- End block for the undriven end of a linear module; 1,000 a year.
- Datum: the frame's end face, base and centre line. The frame is 145 x 64 mm, with M6 threads at ±64, 8 and 58 high, and 5 mm pins at ±28, 11 high. Only the frame may touch the host.
- Screw axis 34 high. Its 32 x 10 mm bearing starts 18 mm out and needs 0.5 mm of float each way. A 50 mm plug closes the bore from 33 mm out; its nose reaches in to 28.5 mm, and an M4 set screw from below, 38 mm out, holds it.
- Two 54 mm rollers, ±44 and 32.5 high, 8 mm out, each with a 19 x 1 mm band round it. Their 8 x 37 mm axles are sprung outward with 41 N and need 2.5 mm of travel.
- A central cover is to be pulled with 110 N by M4 threads at ±24, 58 high. Its 3 mm pins stand at ±18.5, 60.5 high.
- A 40 mm buffer on the screw axis pushes with up to 8.2 kN. Two M3 screws at ±23, 47 high, hold it.
- A band scraper's bar, 27.5 x 2.35 x 2.85 mm, is trapped above each roller, its underside 60.7 high.
- An 88 x 60 x 2.5 mm cap is held to the outer face by four M3 screws at ±37, 8 and 56 high.

The bearing, rollers and pins must agree in one piece, and nearly every face needs cutting. I therefore mill it from 6061-T6 bar, bore the bearing and plug seats in one set-up, and anodise it black.

The rollers set the length. Axis at 8, 2.5 of take-up and a pocket radius of 29.5 reach 40 mm; the block is 42, which leaves a 2 mm wall. The pocket clears the band by 1.5 mm across its middle and by 0.8 mm at its edges, where the pocket's corners are rounded. The outline is 0.5 mm back from the frame's base and sides.

The 32 mm seat starts at 17.5 mm, which gives the bearing its inward float. A 26 mm throat passes the screw, and a seat 1 mm deep centres the buffer.

Beside each pocket, spring bores 5.8 mm wide hold the two screws that draw the axle outward. Two 9.5 mm bores do the same for the cover. Corner notches 8 mm deep sink the M6 heads. One pin enters a round hole and the other a short slot, so the pins locate without fighting each other.

CAD program (CadQuery, mm):

```python
"""Idle block."""

import cadquery as cq

PITCH = {3: 0.5, 4: 0.7, 5: 0.8, 6: 1}
TAP_DRILL = {3: 2.5, 4: 3.3, 5: 4.2, 6: 5}
CLEAR = {3: 3.4, 4: 4.5, 5: 5.5, 6: 6.6}
COUNTERBORE = {4: 8, 5: 9.5, 6: 11}
M3_TAP = 6.5
LEAD_IN = 0.5
REAM_STOCK = 0.2
FRAME_W = 145
FRAME_H = 64
CORNER_SCREWS = [(y, z) for y in (64, -64) for z in (8, 58)]
BLOCK_PINS, BLOCK_PIN_D = [(28, 11), (-28, 11)], 5
PIN_ROOM = 9
PIN_FIT = 0.02
PIN_SLOT = 1  # one pin stands in a round hole; the other has this much room across the travel
COVER_GAP = 0.5  # the cover ends this far short of the block
COVER_SPRING = {"wire": 1.2, "outer": 8.4, "active_coils": 5, "free_length": 17, "fitted_length": 12}  # two stretch the cover with 55 N each
SHOULDER_D = 5
SHOULDER_L = 30
COVER_SPRING_X = SHOULDER_L - COVER_GAP - COVER_SPRING["fitted_length"]
COVER_PINS, COVER_PIN_D, COVER_PIN_L, COVER_PIN_PLAY = [(18.5, 60.5), (-18.5, 60.5)], 3, 10, 0.2
COVER_SCREWS = [(24, 58), (-24, 58)]
RAIL_Y = 44
SIDES = (RAIL_Y, -RAIL_Y)
AXIS_Z = 34
IDLE_BLOCK_L = 42
BLOCK_R = 1.5
BLOCK_SETBACK = 0.5  # from the frame's base and sides, so that only the frame bears on the host
BLOCK_W, BLOCK_H, BLOCK_Z = FRAME_W - 2 * BLOCK_SETBACK, FRAME_H - BLOCK_SETBACK, (FRAME_H + BLOCK_SETBACK) / 2
NOTCH_W, NOTCH_H, NOTCH_DEPTH, NOTCH_R = 14, 15, 8, 5.5
THROAT_D = 26
POCKET_W, POCKET_R, POCKET_FILLET = 23, 29.5, 4
CAP_SCREWS = [(y, z) for y in (37, -37) for z in (8, 56)]
RECESS_D = 50
FLOAT_D = 32
FLOAT_X = 18
END_FLOAT = 0.5
PLUG_X = 33
PLUG_SCREW_X = 38
BUFFER_D = 40
BUFFER_SEAT = 1
BUFFER_PLAY = 0.2
BUFFER_SCREWS = [(23, 47), (-23, 47)]
ROLLER_X = 8
ROLLER_Z = 32.5
AXLE_FLATS = 5
AXLE_SCREW_Y = 15.2
AXLE_SLOT_W, AXLE_SLOT_L, AXLE_SLOT_R = 8.2, 39, 2.2
AXLE_SEAT = ROLLER_X + AXLE_FLATS / 2
TAKE_UP, TENSION_GRIP, SPRING_BORE = 2.5, 36, 5.8  # the idle end's rollers can follow a band that is 2 * TAKE_UP longer
BAND_SPRING = {"wire": 0.8, "outer": 5.3, "active_coils": 11, "free_length": 21, "fitted_length": 16}  # two keep a band at 20 N
BAND_SPRING_X = TENSION_GRIP - BAND_SPRING["fitted_length"]
AXLE_SCREWS = [(y + s * AXLE_SCREW_Y, ROLLER_Z) for y in SIDES for s in (1, -1)]
SCRAPER_Z = 60.7
SCRAPER_BAR_W, SCRAPER_BAR_H, SCRAPER_BAR_T = 27.5, 2.5, 3


def across(x):
    """The plane square to the travel at x; its own axes are Y and Z."""
    return cq.Workplane("YZ", origin=(x, 0, 0))


def mouths(tool, x, spots, way=1):
    """The tool sunk at (y, z) spots of an end face that looks along way * X."""
    face = cq.Plane(origin=(x, 0, 0), xDir=(0, way, 0), normal=(way, 0, 0))
    return (
        cq.Workplane(face)
        .pushPoints([(way * y, z) for y, z in spots])
        .eachpoint(lambda loc: tool.val().moved(loc), True)
    )


def bore(d, depth, lead_in=0):
    """A flat-ended hole, sunk from z = 0."""
    hole = cq.Workplane("XY").circle(d / 2).extrude(-depth)
    if lead_in:
        flare = cq.Solid.makeCone(d / 2 + lead_in, d / 2, lead_in, cq.Vector(0, 0, 0), cq.Vector(0, 0, -1))
        hole = hole.union(cq.Workplane(obj=flare))
    return hole


def drilled(d, depth, lead_in=0):
    """A blind hole that ends in the drill's point."""
    point = cq.Solid.makeCone(d / 2, 0, 0.3 * d, cq.Vector(0, 0, -depth), cq.Vector(0, 0, -1))
    return bore(d, depth, lead_in).union(cq.Workplane(obj=point))


def core_depth(size, depth):
    return depth + 3 * PITCH[size]


def tapped(size, depth):
    return drilled(TAP_DRILL[size], core_depth(size, depth)).union(bore(size, depth))


def reamed(d, fit, depth):
    return drilled(d - REAM_STOCK, depth + 1).union(bore(d + fit, depth, LEAD_IN))


def pin_slot(d):
    """The room of a dowel that locates one way only: a short slot along X with a lead-in, sunk from z = 0."""
    width = d + PIN_FIT
    mouth = width + 2 * LEAD_IN
    flare = (
        cq.Workplane("XY", origin=(0, 0, -LEAD_IN))
        .slot2D(PIN_SLOT + width, width)
        .workplane(offset=LEAD_IN)
        .slot2D(PIN_SLOT + mouth, mouth)
        .loft(ruled=True)
    )
    return cq.Workplane("XY").slot2D(PIN_SLOT + width, width).extrude(-PIN_ROOM).union(flare)


def end_block(length, take_up=0):
    """The block's body with its corner notches, roller pockets, the buffer's seat and fixing holes."""
    block = across(0).center(0, BLOCK_Z).rect(BLOCK_W, BLOCK_H).extrude(length).edges("|X").fillet(BLOCK_R)
    notches = (
        across(length)
        .center(0, FRAME_H / 2)
        .rarray(FRAME_W, FRAME_H, 2, 2)
        .rect(2 * NOTCH_W, 2 * NOTCH_H)
        .extrude(-NOTCH_DEPTH)
        .edges("|X")
        .fillet(NOTCH_R)
    )
    block = block.cut(notches)
    for y in SIDES:
        pocket = (  # leads the band round its roller
            cq.Workplane("XZ", origin=(0, y + POCKET_W / 2, ROLLER_Z))
            .slot2D(2 * (ROLLER_X + take_up) + 2 * POCKET_R, 2 * POCKET_R)
            .extrude(POCKET_W)
            .faces("|Y")
            .edges()
            .fillet(POCKET_FILLET)
        )
        axle_slot = (
            across(0)
            .center(y, ROLLER_Z)
            .rect(AXLE_SLOT_L, AXLE_SLOT_W)
            .extrude(AXLE_SEAT + take_up)
            .edges("|X")
            .fillet(AXLE_SLOT_R)
        )
        scraper_slot = (
            across(0)
            .center(y, SCRAPER_Z + SCRAPER_BAR_H / 2)
            .slot2D(SCRAPER_BAR_W + SCRAPER_BAR_H, SCRAPER_BAR_H)
            .extrude(SCRAPER_BAR_T)
        )
        block = block.cut(pocket).cut(axle_slot).cut(scraper_slot)
    return (
        block.cut(mouths(bore(THROAT_D, length), 0, [(0, AXIS_Z)], -1))
        .cut(mouths(bore(BUFFER_D + BUFFER_PLAY, BUFFER_SEAT, LEAD_IN), 0, [(0, AXIS_Z)], -1))
        .cut(mouths(tapped(3, M3_TAP), 0, BUFFER_SCREWS, -1))
        .cut(mouths(bore(CLEAR[6], length), length, CORNER_SCREWS))
        .cut(mouths(drilled(COVER_PIN_D + COVER_PIN_PLAY, COVER_PIN_L / 2 + 1, LEAD_IN), 0, COVER_PINS, -1))
        .cut(mouths(reamed(BLOCK_PIN_D, PIN_FIT, PIN_ROOM), 0, BLOCK_PINS[:1], -1))
        .cut(mouths(pin_slot(BLOCK_PIN_D), 0, BLOCK_PINS[1:], -1))
    )


plug_screw = (
    bore(4, AXIS_Z, LEAD_IN)
    .rotate((0, 0, 0), (1, 0, 0), 180)
    .translate((PLUG_SCREW_X, 0, BLOCK_SETBACK))
)

result = (
    end_block(IDLE_BLOCK_L, TAKE_UP)
    .cut(mouths(bore(RECESS_D, IDLE_BLOCK_L - PLUG_X, LEAD_IN), IDLE_BLOCK_L, [(0, AXIS_Z)]))
    .cut(mouths(bore(FLOAT_D, PLUG_X - FLOAT_X + END_FLOAT, LEAD_IN), PLUG_X, [(0, AXIS_Z)]))
    .cut(mouths(bore(CLEAR[SHOULDER_D], IDLE_BLOCK_L), IDLE_BLOCK_L, COVER_SCREWS))
    .cut(mouths(bore(COUNTERBORE[SHOULDER_D], IDLE_BLOCK_L - COVER_SPRING_X), IDLE_BLOCK_L, COVER_SCREWS))
    # tension screws and their springs
    .cut(mouths(bore(CLEAR[3], IDLE_BLOCK_L), IDLE_BLOCK_L, AXLE_SCREWS))
    .cut(mouths(bore(SPRING_BORE, IDLE_BLOCK_L - BAND_SPRING_X), IDLE_BLOCK_L, AXLE_SCREWS))
    .cut(mouths(tapped(3, M3_TAP), IDLE_BLOCK_L, CAP_SCREWS))
    .cut(plug_screw)
)
```
